In the rear axle reducer of an electric chassis, this gear drives the differential; one goes into each of 200 vehicles a year. Its mate is a hardened spur pinion with 17 teeth of module 2.5 and 20° pressure angle, 110 mm away on a parallel shaft, which brings up to 279 N m in an oil bath. The differential offers a 90 mm spigot and a flange of 132 mm with eight 10.5 mm holes on a 112 mm circle, whose face lies 14 mm from the case's middle plane; the case's side wall lies at 46 mm and its round wall at a radius of 95 mm.

The distance fixes the teeth: 2 x 110/2.5 - 17 = 71. At the gear the torque is 279 x 71/17 = 1,165 N m, or 13.1 kN at the pitch radius of 88.75 mm.

Between flange and wall there are 32 mm, and I use 30 for the face. By the Lewis formula the tooth root then sees 13,100/(30 x 2.5 x 0.43) = 406 MPa at peak. That calls for a case-hardened tooth, so the steel is 16MnCr5, turned from a ring, hobbed and hardened.

The tips reach 182.5 mm and clear the round wall by 3.75 mm.

A 90 mm bore, ground after hardening, centres the gear on the spigot. Eight M10 threads go right through the ring. At about 45 kN of clamp each and a friction of 0.12 they hold 43 kN at their circle, where the torque asks for 21. Lead-ins at both ends of the bore ease it onto the spigot.

CAD program (CadQuery, mm):

```python
"""Final wheel."""

import math
import cadquery as cq

SIDES = (1, -1)  # the two flanks of a tooth gap
STAGE_2 = (2.5, 17, 71)
BACKLASH = 0.15  # what each gear tooth is thinned by, so that a pair has twice that backlash
RING_PCD = 112
DIFF_D = 90
FINAL_AT = -44
FINAL_W = 30


def polar(radius, angle):
    return radius * math.cos(math.radians(angle)), radius * math.sin(math.radians(angle))


def tooth_half(module, teeth, radius, backlash):
    """Half the angle of an involute tooth at a radius, in degrees."""
    pitch, pressure = module * teeth / 2, math.radians(20)
    here, thickness = math.acos(min(1, pitch * math.cos(pressure) / radius)), module * math.pi / 2 - backlash
    return math.degrees(thickness / (2 * pitch) + math.tan(pressure) - pressure - math.tan(here) + here)


def tooth_gap(module, teeth, low, high):
    """The gap of a gear that follows the tooth on the x axis; it runs out past the tips."""
    pitch, middle = module * teeth / 2, 180 / teeth
    root, tip = pitch - 1.25 * module, pitch + 1.15 * module
    foot = max(pitch - 1.05 * module, pitch * math.cos(math.radians(20)))
    first, second = (
        [polar(r, middle + s * (middle - tooth_half(module, teeth, r, BACKLASH))) for r in (foot, (2 * foot + tip) / 3, tip)]
        for s in SIDES
    )
    return (
        cq.Workplane("XY", origin=(0, 0, low))
        .moveTo(*first[0])
        .threePointArc(first[1], first[2])
        .lineTo(*second[2])
        .threePointArc(second[1], second[0])
        .threePointArc(polar(root, middle), first[0])
        .close()
        .extrude(high - low)
    )


def tip_d(module, teeth):
    return module * (teeth + 2)


# A bore with a lead-in at each end
blank = (
    cq.Workplane("XY", origin=(0, 0, FINAL_AT))
    .circle(tip_d(*STAGE_2[::2]) / 2)
    .circle(DIFF_D / 2)
    .extrude(FINAL_W)
    .edges(cq.selectors.RadiusNthSelector(0))
    .chamfer(0.8)
)

gap = tooth_gap(*STAGE_2[::2], FINAL_AT, FINAL_AT + FINAL_W).val()
gaps = cq.Workplane("XY").polarArray(0, 0, 360, STAGE_2[2]).eachpoint(lambda loc: gap.moved(loc))
wheel = blank.cut(gaps)

result = (
    wheel.faces(">Z")
    .workplane(origin=(0, 0, 0))
    .polarArray(RING_PCD / 2, 0, 360, 8)
    .hole(10)
)
```
